- A dark pane that hides a depth camera low in a robot's skirt and lets it see out.
- Datum: the axis of the camera's middle opening, which works in infrared. Its two outer lenses, 29 mm to each side, also need visible light straight ahead.
- Two clear discs, 8 mm across and 2 mm thick, are supplied for those lenses.
- The skirt has an opening 76 x 28 mm with fully round ends. Behind it is a flat land of 84 x 38 mm with 17 mm corners, where the pane sits.
- The camera's front is 12 mm behind the pane's inner face, and its lenses lie 0.5 mm deeper.
- Knocks from shoes, wet wiping. 300 a year.

The pane has to look black and still pass infrared, so I use black infrared-passing acrylic sheet. It is flat and small, so laser cutting gives the whole shape without a tool.

It measures 82 x 36 mm with 16 mm corners. That overlaps the opening by 3 mm at the ends and 4 mm above and below for the glue, and stays about 1 mm inside the flat land. Bonded from behind, it is pressed against its seat by nothing but its glue, and the tip of a lifted shoe can reach into the opening and push it straight off. The ring of glue measures about 770 mm², so a push of 200 N puts 0.26 N/mm² on it on average, which is little for a structural adhesive.

Two 8.1 mm holes at ±29 mm take the clear discs with 0.1 mm for adhesive. At 2 mm the sheet matches the discs, so both faces are flush and easy to wipe.

The price is a narrow clear view. A lens 14.5 mm behind the outer face sees visible light only within about 31°; beyond that it sees infrared alone.

The model, in CadQuery:

```python
"""Low window."""

import cadquery as cq

BOND = 0.1
THIN = 2
EYE_BAY = (82, 36, 16, 45)  # the pane's width, height and corner; the last number, a slope in the skirt, is not used here
EYE_PORT, CAMERA_LENSES = 8, 29  # a clear port in that window before each of the depth camera's outer lenses


def pair(x, y=0):
    return [(-x, y), (x, y)]


width, height, corner = EYE_BAY[:3]

pane = (
    cq.Workplane("XY")
    .box(width, height, THIN, centered=(True, True, False))
    .edges("|Z")
    .fillet(corner)
    .faces(">Z")
    .workplane(origin=(0, 0, THIN))
    .pushPoints(pair(CAMERA_LENSES))
    .hole(EYE_PORT + BOND)
)

result = pane
```
